At each end of a clamped resistor stack, live metal has to be held off the earthed rod hardware. 4,000 pieces a year do this.

Along the rod, starting from the live side:
- a live steel ring, 30 mm outside, 18 mm hole; at two of the four rod ends it is the eye of a live bar, 30 mm wide, which runs out past this part on one side;
- this part, with at most 23 mm of length available;
- a mica washer, 28 x 12.5 x 1 mm;
- an earthed steel washer, 24 mm outside, then springs.

The M12 rod is earthed. An insulating sleeve, 17 mm outside and 13 mm inside, covers it, but is 5.2 mm shorter than the space between the two end mica washers and may slide to either end. The 5.2 mm is nominal: the lengths of stack and sleeve together stray by up to 4.3 mm.

Provide at least 14 mm of surface path from live to earthed metal, with the sleeve in its worst position, for 1,000 V. The clamp force is 5.7 kN. Temperatures reach several hundred degrees.

The weak place is inside the bore, not outside. If the sleeve slides fully away, it stops 5.2 mm short of the mica washer and bares the rod there. With a length of 22 mm, 22 - 5.2 = 16.8 mm of covered path remains, and the 2 mm wall at the sleeve's end makes it 18.8 mm. But a long stack with a short sleeve bares up to 4.3 mm more, which leaves 14.5 mm at worst, over the 14 mm asked. A 20 mm part would leave 12.5 mm and miss by 1.5 mm. The 22 mm fits the 23 mm available.

This holds only if the sleeve keeps its 5.2 mm of play. Its designer is therefore asked for a length of 414 mm, 4 mm more than the 410 mm that suits 20 mm parts. With a 410 mm sleeve only 10.5 mm of path would remain.

Steatite suits the heat, the voltage and a pure squeezing load. The steel washer bears on the area between 24 and 18 mm diameter, 198 mm², so the pressure is about 29 MPa. The mica in between evens out the contact.

The outside diameter is 36 mm, 3 mm beyond the live ring, which lengthens the outer path. Where the live bar runs out it gains nothing, but there the part's length alone keeps the outer path over 14 mm. The bore is 18 mm: fired 2% small it is still 17.6 and passes the sleeve.

It is dry-pressed along its axis and fired. The outer edges have 1 mm chamfers, as sharp ceramic edges chip.

CAD program (OpenSCAD, mm):

```openscad
// End insulator.

$fn = 96;

GRID_HOLE = 18;
SPACER_BORE = GRID_HOLE;
CERAMIC_CHAMFER = 1;
INSULATOR_DIA = 36;
INSULATOR_L = 22;  // with the sleeve's length, sets the creepage in the bore: 14.5 at worst

module insulator(outside, bore, length, edge) {
    rotate_extrude()
        polygon([
            [bore / 2, 0],
            [outside / 2 - edge, 0],
            [outside / 2, edge],
            [outside / 2, length - edge],
            [outside / 2 - edge, length],
            [bore / 2, length]
        ]);
}

insulator(
    outside = INSULATOR_DIA,
    bore = SPACER_BORE,
    length = INSULATOR_L,
    edge = CERAMIC_CHAMFER
);
```
